In a 96-channel pipettor the plungers hang by 5.6 mm heads in a plate, and something must hold every head down against a seal that drags it by up to 2 N, yet let it shift sideways by 0.1 mm. The heads lie on a 12 × 8 grid at 9 mm pitch, with 1 mm between their tops and the flat block screwed on above. Around them the plate is sunk 1.6 mm over a field of 110 × 76 mm, centred on the grid, in which six round islands of 6 mm stand at x = ±36 and y = 0 and ±27 mm to seat the block. Build 200 a year; PTFE grease may reach it.

Ninety-six separate springs would be slow to fit, so one soft sheet covers all the heads. It is firm microcellular urethane foam, 1.5 mm thick. Over a head it is squeezed to 1 mm, by a third, which should give about 6 N, three times the worst drag. Between the heads it has 1.6 mm of room and stays slack, so the block still seats on metal.

Foam also gives sideways, so a head can settle where its seal wants it. The whole field pushes back with about 96 × 6 = 576 N, which the block's screws must hold.

The outline is 109.4 × 75.4 mm, with six holes of 6.6 mm round the islands. That is 0.3 mm of play on every edge, so the sheet drops in without creeping under the block's seats. Laser cutting makes it straight from sheet, with no die to pay for.

The part in FreeCAD (millimetres):

```python
"""Piston pad. Firm urethane foam, squeezed by a third over each head: its 6 N keep the head seated against the seal's drag."""

import FreeCAD as App
import Part
from FreeCAD import Vector

SIDES = (-1, 1)
WELL_PITCH = 9
MOVING_HALF = 38
CUSHION_T = 1.5
CUSHION_PLAY = 0.3
CUSHION_HALF = 55
ISLAND_D = 6
ISLAND_X = 4 * WELL_PITCH
PISTON_SCREW_Y = 3 * WELL_PITCH
ISLANDS = [(s * ISLAND_X, k * PISTON_SCREW_Y) for s in SIDES for k in (-1, 0, 1)]


def pad_outline(grow):
    """The field of the pistons' heads, less an island round each inner screw."""
    half_x = CUSHION_HALF + grow
    half_y = MOVING_HALF + grow
    field = Part.makePlane(2 * half_x, 2 * half_y, Vector(-half_x, -half_y, 0))
    islands = [
        Part.Face(Part.Wire(Part.makeCircle(ISLAND_D / 2 - grow, Vector(x, y, 0))))
        for x, y in ISLANDS
    ]
    return field.cut(islands)


pad = pad_outline(-CUSHION_PLAY).extrude(Vector(0, 0, CUSHION_T))

result = pad
Part.show(result)
```
